This part insulates the back of an incubator chamber that runs at up to 60 °C in a room at 20 °C. It is glued to a flat steel wall and lies between side and top insulation, which leave a space 932 mm wide. Heights are from the cabinet's underside: the wall starts at 40 mm and the top insulation at 506 mm. A panel of electrics stands 31 mm behind the wall and needs air in front of it. Fittings pass through the wall, and some are tightened from behind. Their wall holes, as x from the middle and height, are 12.5 mm at (±310, 300), 8.5 at (0, 464), 4.5 at (310, 350), 10 at (0, 410), 4 at (400, 220) and 14 at (-360, 350). There is no load. Make 600 a year.

The job is to slow heat without getting in the way of a spanner. I cut a plain panel from 20 mm foam sheet by laser, with no shaping in its thickness. Its outline is 930 x 450 mm, from 55 to 505 mm height, so it slips between its neighbours.

With an assumed conductivity of 0.04 W/mK, 0.42 m² of it passes 0.04 / 0.02 x 0.42 x 40 = 34 W. The 20 mm leaves 11 mm of air before the electrics.

Each opening is 30 mm larger than the hole in the wall. The heater's M12 nut, 18 mm across its flats, sits in a 42.5 mm opening with room for a socket. One rule for all seven keeps the drawing simple, and the narrowest web between two openings is still 11.5 mm.

The part in OpenSCAD (millimetres):

```openscad
// Back foam.

$fn = 96;

ROOM = 465;
CEILING = 505;
FOAM = 20;
FOAM_FROM = 55;
FAN_Z = 464;
HEATER_X = 310;
HEATER_Z = 300;
CUTOUT_AT = [310, 350];
FAN_LEAD_AT = [0, 410];
AIR_AT = [-360, 350];  // the chamber's fresh air comes in here
AIR_D = 14;
LINER_EARTH_AT = [400, 220];
BOTH = [-1, 1];
eps = 0.1;

function mirrored(points) = [for (s = BOTH, p = points) [s * p[0], p[1]]];

// Each entry: diameter, [x, z] points
WALL_PORTS = [
    [12.5, mirrored([[HEATER_X, HEATER_Z]])],
    [8.5, [[0, FAN_Z]]],
    [4.5, [CUTOUT_AT]],
    [10, [FAN_LEAD_AT]],
    [4, [LINER_EARTH_AT]],
    [AIR_D, [AIR_AT]]
];

module block(xs, ys, zs) {
    translate([xs[0], ys[0], zs[0]])
        cube([xs[1] - xs[0], ys[1] - ys[0], zs[1] - zs[0]]);
}

// Holes through the foam along y, at [x, z] points
module holes(d, points) {
    for (p = points)
        translate([p[0], FOAM + eps, p[1]])
            rotate([90, 0, 0])
                cylinder(d = d, h = FOAM + 2 * eps);
}

difference() {
    block([-ROOM, ROOM], [0, FOAM], [FOAM_FROM, CEILING]);
    for (port = WALL_PORTS)
        holes(port[0] + 30, port[1]);
}
```
